- Job: joins the inside knob's sleeve to the spindle of a door lock, and ends the knob's turn.
- Datum: knob axis and inside door face; depths run into the door.
- Sleeve: four tabs at 45 degrees to the horizontal, between radii 10 and 11.2 mm, each 22 degrees wide. Their shoulders lie 3.8 mm deep, and the tab ends are peened over this piece.
- Spindle: 8 mm square with 1.2 mm corner radii. It must slide through at fitting.
- Two fixed posts, 6 mm in diameter, 21 mm either side of the axis. They end 39 mm from the outside door face: 4 mm beyond the inside face of a 35 mm door, but 6 mm deep in a 45 mm door. The turn must end against them after 67 degrees either way.
- The knob must not go on a quarter turn out of place.
- Torque 13.5 N m.
- Room: 54 mm bore; the latch begins 11.7 mm deep.
- Yearly need: 200,000.

A flat blank does the whole job, so this is one stamping in 2.5 mm S355 strip, zinc-plated.

The square hole is 8.2 mm, which lets the spindle slide with 0.1 mm a side. The four tab slots are 2.5 mm wide radially, as wide as the strip is thick, so that their punches last. Each tab bears 13,500 / (4 x 10.6) / (1.2 x 2.5) = 106 MPa.

Two lobes reach out between the posts. Their flanks slope so that they lie along the posts at 67 degrees. The lobes narrow to 6 mm where they join the disc. At 13.5 N m each post pushes with 320 N, which bends that neck to about 170 MPa, half of yield. Fitted a quarter turn out, the lobes land on the posts and the knob won't go on. In a 45 mm door the overlap is only 0.3 mm, so this guard may fail there. So may this plate's stop, as the lobes can ride over the posts' ends; the turn then ends through the spindle, at the outside knob's own stop on the posts. For 45 mm doors the posts must be 3 mm longer: they then end 3 mm deep and stand past the plate's full thickness, which lies 3.8 to 6.3 mm deep. A 35 mm door keeps the short posts, as the long ones would strike the inside rose's liner.

The model, in CadQuery:

```python
"""Drive plate. Its lobes end the turn at the posts, and keep the knob from being fitted a quarter turn off.

The inside door face is z = 0 and z runs out of the door, so depths are negative. The posts stand on the x axis.
"""

from math import cos, radians, sin
import cadquery as cq

STRIP_T = 1.2
DRIVE_T = 2.5
DRIVE_BEND = 2
PLAY = 0.1
BORE_R = 10
CAP_Z = -3.8
TAB_ANGLE = 22
POST_R = 3
CAP_R = 15
LOBE_R = 22.5
EAR_X = 17.4
SPINDLE = 8
SPINDLE_R = 1.2
TURN = 65
BACKLASH = 2
SLEEVE_R = BORE_R + STRIP_T


def polar(r, angle, x=0, y=0):
    return x + r * cos(radians(angle)), y + r * sin(radians(angle))


EAR_ROOT = EAR_X - DRIVE_T - DRIVE_BEND
SQUARE_HOLE = SPINDLE + 2 * PLAY
turn = TURN + BACKLASH
plane = cq.Workplane("XY", origin=(0, 0, CAP_Z))

slot_r0, slot_r1 = BORE_R - PLAY, BORE_R - PLAY + DRIVE_T
half = (TAB_ANGLE + 1) / 2
slot = (
    plane.moveTo(*polar(slot_r0, -half))
    .lineTo(*polar(slot_r1, -half))
    .threePointArc((slot_r1, 0), polar(slot_r1, half))
    .lineTo(*polar(slot_r0, half))
    .threePointArc((slot_r0, 0), polar(slot_r0, -half))
    .close()
    .extrude(-DRIVE_T)
)

(x0, y0), (x1, y1) = [polar(r, turn, *polar(POST_R, turn + 90)) for r in (SLEEVE_R + 1, LOBE_R)]
lobe = (
    plane.polyline([(x0, y0), (x1, y1), (-x1, y1), (-x0, y0)])
    .close()
    .extrude(-DRIVE_T)
    .edges("|Z and >Y")
    .fillet(DRIVE_T / 2)
)

square_hole = (
    plane.rect(SQUARE_HOLE, SQUARE_HOLE)
    .extrude(-DRIVE_T)
    .edges("|Z")
    .fillet(SPINDLE_R + PLAY)
)

part = (
    plane.circle(CAP_R)
    .extrude(-DRIVE_T)
    .intersect(plane.rect(2 * EAR_ROOT, 2 * CAP_R).extrude(-DRIVE_T))
    .union(lobe)
    .union(lobe.rotate((0, 0, 0), (0, 0, 1), 180))
    .cut(square_hole)
)
for angle in (45, 135, 225, 315):
    part = part.cut(slot.rotate((0, 0, 0), (0, 0, 1), angle))

result = part
```
